Eight of these keys form a row across the middle of a child's coding pad. Each is pressed by a finger and passes the stroke to a rubber dome, which also returns it.

Datum is the underside of the pad's front, which is 2 mm thick. The opening is 11.9 x 6.8 mm with fully round ends. The dome's top is 4 mm across, lies 0.9 mm below the datum and sinks 0.9 mm. The key is laid in from behind before the dome goes on, and must not fall out or be pulled out through the front. It should still stand above the face when fully pressed.

Keys in the row are 15.8 mm apart, and the next row is 10 mm away. A child may press with 30 N. That makes 160,000 a year.

The stroke is 0.9 mm, so the key stands 1.2 mm above the face and is still 0.3 mm proud when down. Its body is 11.6 x 6.5 mm, which leaves 0.15 mm all round in the opening.

A 1 mm flange under the front keeps it in. It is 13.6 mm long but only 6.6 mm high, so it catches beyond the round ends and in their corners and takes no room from the next row. It sits 0.1 mm below the front, so that the key is not clamped. The flange reaches 0.2 mm below the dome's top, and the hollow there is 4.1 mm wide, at most 0.05 mm clear of the dome on each side. The key can shift by 0.15 mm, so with the hollow alone its rim would land on the dome and use up the 0.1 mm. The flange's underside therefore has a round recess about the middle, 5 mm across and 0.4 mm deep, which clears the dome by over 0.4 mm at the sides and by 0.2 mm above.

A solid key would be over 4 mm thick and would sink on its visible top. I hollow it to a 1.2 mm roof and walls, with a 2.4 mm stem down to the dome. A solid round stem would be twice as thick as the roof and would leave a sink mark in the middle of the visible top. So the stem is a cross, 2.4 mm over its arms and 0.7 mm thick; at 30 N it carries about 12 MPa, which ABS bears easily. The piece is ABS, moulded in its own colour, and comes out of a plain two-part mould.

CAD program (CadQuery, mm):

```python
"""Oval key."""

import cadquery as cq

DRAFT = 0.6
WALL = 2
BOARD_THICK = 1.6
KEY_FLANGE = 1
PAD_KEY_PLAY = 0.1
PAD_THICK = 18
PAD_BOARD_AT = 10.1
OVAL_KEY = (11.6, 6.5)
PAD_KEY_PROUD, KEY_WALL, KEY_STEM = 1.2, 1.2, 2.4
KEY_STEM_ARM = 0.7  # thin against the roof, which would sink over a solid stem
DOME_ROOM, DOME_ROOM_DEEP = 5, 0.4  # the recess that keeps the key's rim off the dome
DOME_HIGH = 3.4
PAD_BOARD_TOP = PAD_BOARD_AT + BOARD_THICK
PAD_CEILING = PAD_THICK - WALL


def level(z):
    return cq.Workplane("XY", origin=(0, 0, z))


DOME_AT = PAD_BOARD_TOP + DOME_HIGH - PAD_CEILING
reach = DOME_AT
play = PAD_KEY_PLAY
wall = KEY_WALL

top, bottom = WALL + PAD_KEY_PROUD, -KEY_FLANGE - play
roof = top - KEY_WALL

flange = (
    level(bottom)
    .rect(OVAL_KEY[0] + 2 * KEY_FLANGE, OVAL_KEY[1] + 0.1)
    .extrude(KEY_FLANGE)
    .edges("|Z")
    .fillet(1.5)
)
cavity = (
    level(bottom)
    .slot2D(OVAL_KEY[0] - 2 * wall, OVAL_KEY[1] - 2 * wall)
    .extrude(roof - bottom, taper=DRAFT)
)
dome_room = level(bottom).circle(DOME_ROOM / 2).extrude(DOME_ROOM_DEEP, taper=DRAFT)

# a cross that shrinks on its way down from the roof
stem = (
    level(roof)
    .rect(KEY_STEM + 1, KEY_STEM_ARM)
    .extrude(reach - roof, taper=DRAFT)
    .union(level(roof).rect(KEY_STEM_ARM, KEY_STEM + 1).extrude(reach - roof, taper=DRAFT))
    .intersect(level(roof).circle(KEY_STEM / 2).extrude(reach - roof, taper=DRAFT))
)

cap = (
    level(-play)
    .slot2D(*OVAL_KEY)
    .extrude(top + play, taper=DRAFT)
    .faces(">Z")
    .edges()
    .fillet(0.4)
    .union(flange)
    .cut(cavity)
    .cut(dome_room)
    .union(stem)
)

result = cap
```
